- Closes the dry motor housing of an underwater robot, at 2 m depth (20 kPa) in pool water.
- Datum: pump motor's axis, Z 0 on the housing's rim, Z outward.
- Housing opening: X −76 to 34.5, Y ±111, corner radius 8.
- A rebate in the opening's wall, 2.3 mm wide and 3.8 deep from the rim, holds an O-ring of 3 mm cord. A chamfer 1.1 mm deep widens its mouth to 2.8 mm and leads the ring in.
- 3.5 mm thread-forming screws at X −83.2 and 41.7, Y ±32 and ±96.
- Inside, the 63 mm pump motor ends at Z 8, and wires lie up to Z 5 beside it.
- Nothing may stand higher than Z 20.
- Closed once on the line, without adjusting; 30,000 a year.

The seal should not depend on how evenly eight screws are tightened. So the cover has a spigot that enters the opening and squeezes the cord sideways, from 3 mm to about 2.4. The screws only hold the flange down. The spigot reaches 5.4 mm below the rim, past the ring, and its end is tapered to lead it in.

Glass-filled polypropylene takes up almost no water, so the spigot keeps its size. The part is moulded, parted on the 3 mm flange, with ears for the screws.

The end wall is 3 mm thick, with its inner face at Z 12, 4 mm clear of the motor. At 20 kPa a flat plate spanning 105 mm would see about 0.61 × 0.02 × 105²/3² = 15 MPa and sink about 2 mm, so it stays off the motor. Four ribs, 6 mm deep, stiffen it further. They stand at Y ±42 and ±76, beside the motor and above the wires.

CAD program (build123d, mm):

```python
"""Motor cover. The housing's rim, Z 0 in the brief, lies at Z 166 here; X, Y and the way up are the same."""

import functools
import math
from build123d import *

WALL = 3
SCREW = 3.5
CUT = Mode.SUBTRACT


def tan(degrees):
    return math.tan(math.radians(degrees))


def outline(corners, inset=0):
    """A closed outline through corners (x, y) or (x, y, radius), moved inward by inset."""
    spots = [Vector(c[0], c[1]) for c in corners]
    sense = math.copysign(1, sum(a.cross(b).Z for a, b in zip(spots, spots[1:] + spots[:1])))
    bends = []
    for k, corner in enumerate(corners):
        into, out = (spots[k] - spots[k - 1]).normalized(), (spots[(k + 1) % len(spots)] - spots[k]).normalized()
        turn = math.atan2(into.cross(out).Z, into.dot(out))
        inward = (Vector(-into.Y, into.X) + Vector(-out.Y, out.X)).normalized() * sense
        tip = spots[k] + inward * (inset / math.cos(turn / 2))
        hollow = math.copysign(1, turn * sense)
        radius = max(corner[2] - inset * hollow, 0.3) if len(corner) > 2 and corner[2] else 0
        leg = radius * math.tan(abs(turn) / 2)
        bends.append((tip - into * leg, tip + inward * (hollow * radius * (1 / math.cos(turn / 2) - 1)), tip + out * leg, radius))
    edges = []
    for (start, middle, end, radius), following in zip(bends, bends[1:] + bends[:1]):
        if radius:
            edges.append(Edge.make_three_point_arc(start, middle, end))
        if (following[0] - end).length > 1e-6:
            edges.append(Edge.make_line(end, following[0]))
    return Wire(edges)


def oblong(x0, x1, y0, y1, radius=0):
    return [(x0, y0, radius), (x1, y0, radius), (x1, y1, radius), (x0, y1, radius)]


def stack(corners, levels, plane=Plane.XY, smooth=False):
    """A loft through one outline at levels (height, inset)."""
    solid = Solid.make_loft([plane.offset(height) * outline(corners, inset) for height, inset in levels], ruled=not smooth)
    if smooth:
        return solid
    flat = lambda face: Face(Wire.make_polygon([face.position_at(u, v) for u, v in ((0, 0), (1, 0), (1, 1), (0, 1))]))
    return Solid(Shell([flat(face) if face.geom_type == GeomType.BSPLINE and face.is_planar else face for face in solid.faces()]))


def prism(corners, start, end, draft=0, inset=0, plane=Plane.XY):
    """An outline extruded from start to end; with draft it shrinks on the way."""
    if draft:
        return stack(corners, [(start, inset), (end, inset + abs(end - start) * tan(draft))], plane)
    return Solid.extrude(plane.offset(start) * Face(outline(corners, inset)), plane.z_dir * (end - start))


def rod(d, start, end, at=(0, 0), draft=0, plane=Plane.XY):
    """A round bar or cone: d across at start, drafted toward end."""
    base = Plane(plane.from_local_coords((*at, start)), plane.x_dir, plane.z_dir * math.copysign(1, end - start))
    length = abs(end - start)
    return Solid.make_cone(d / 2, d / 2 - length * tan(draft), length, base) if draft else Solid.make_cylinder(d / 2, length, base)


def one(builder):
    """The finished piece: one valid solid."""
    (solid,) = builder.part.solids()
    return solid


BLOCK = oblong(-79, 37.5, -114, 114, 11)
BLOCK_RIM_Z = 166
BLOCK_END_Z = 181
CORD_GROOVE = (2.4, 3.8)
COVER_BOLTS = [(x, y) for x in (BLOCK[0][0] - 4.2, BLOCK[1][0] + 4.2) for y in (-96, -32, 32, 96)]


@functools.cache
def make_motor_cover():
    spigot, flange = BLOCK_RIM_Z - CORD_GROOVE[1] - 1.6, BLOCK_RIM_Z + WALL
    with BuildPart() as cover:
        add(stack(BLOCK, [(spigot, WALL + 0.9), (spigot + 1.2, WALL + 0.2), (BLOCK_RIM_Z + 1, WALL + 0.1), (BLOCK_END_Z - 1.5, WALL + 0.5), (BLOCK_END_Z, WALL + 2)]))
        add(prism(BLOCK, BLOCK_RIM_Z, flange, 0, -2.4))
        add([rod(8.2, BLOCK_RIM_Z, flange, at) for at in COVER_BOLTS])
        add(prism(BLOCK, spigot - 1, BLOCK_END_Z - WALL, 1.5, WALL + 2.6), mode=CUT)
        add([prism(oblong(BLOCK[0][0] + 5, BLOCK[1][0] - 5, y - 1, y + 1), BLOCK_END_Z - 1, BLOCK_END_Z - 9, 1) for y in (-76, -42, 42, 76)])
        add([rod(SCREW + 0.4, BLOCK_RIM_Z - 1, flange + 1, at) for at in COVER_BOLTS], mode=CUT)
    return one(cover)


result = make_motor_cover()
```
